Where a shaft leaves a vane chamber, air can slip round the vane's inner corner. A ring in each end wall must close that path.

1. Datum: the end wall's face, z 0, with z into the wall.
2. Shaft Ø16, turning 90° to and fro.
3. Recess in the wall: Ø23 to z 1, then Ø20.6 to z 3.
4. An O-ring of 18 × 1.5 lies in the deeper part and supplies the sealing pressure.
5. The vane's rubber edge slides across the ring's face, which must be flush with the wall.
6. Up to 6.5 bar, no lubricator, low friction.
7. Two per product, 1,000 a year.

Rubber sliding on rubber would grip and wear, so the ring is PTFE, turned from bar.

It has two jobs and a shape for each. The flange, 1 mm thick, fills the recess flush with the wall and gives the vane's edge a smooth face right up to the shaft. At Ø23.05 it presses lightly into the Ø23 recess and stays there.

Behind it a collar of Ø18 surrounds the shaft. Its wall is only 1 mm thick, so the O-ring can press it inward. The O-ring has 1.3 mm of room for its 1.5 mm cord, a squeeze of 13%.

The whole ring is 2.9 mm long in a recess of 3, so the collar never bottoms and lifts the face. A 0.3 mm chamfer leads each step in.

The part in CadQuery (millimetres):

```python
"""Corner seal. A flanged PTFE ring, flush in an end wall, whose O-ring presses it on the rotor. The vane's seal slides on its face."""

import cadquery as cq

BREAK = 0.3
HUB_D = 16
SLIPPER_T = 1
CORNER_SEAL_D, CORNER_SEAL_L, CORNER_SEAL_PRESS = 23, 2.9, 0.05


seal = (
    cq.Workplane("XY")
    .circle((CORNER_SEAL_D + CORNER_SEAL_PRESS) / 2)
    .extrude(SLIPPER_T)
    .faces(">Z")
    .edges()
    .chamfer(BREAK)
    .faces(">Z")
    .workplane()
    .circle(HUB_D / 2 + SLIPPER_T)
    .extrude(CORNER_SEAL_L - SLIPPER_T)
    .faces(">Z")
    .edges()
    .chamfer(BREAK)
    .faces(">Z")
    .workplane()
    .hole(HUB_D)
)

result = seal
```
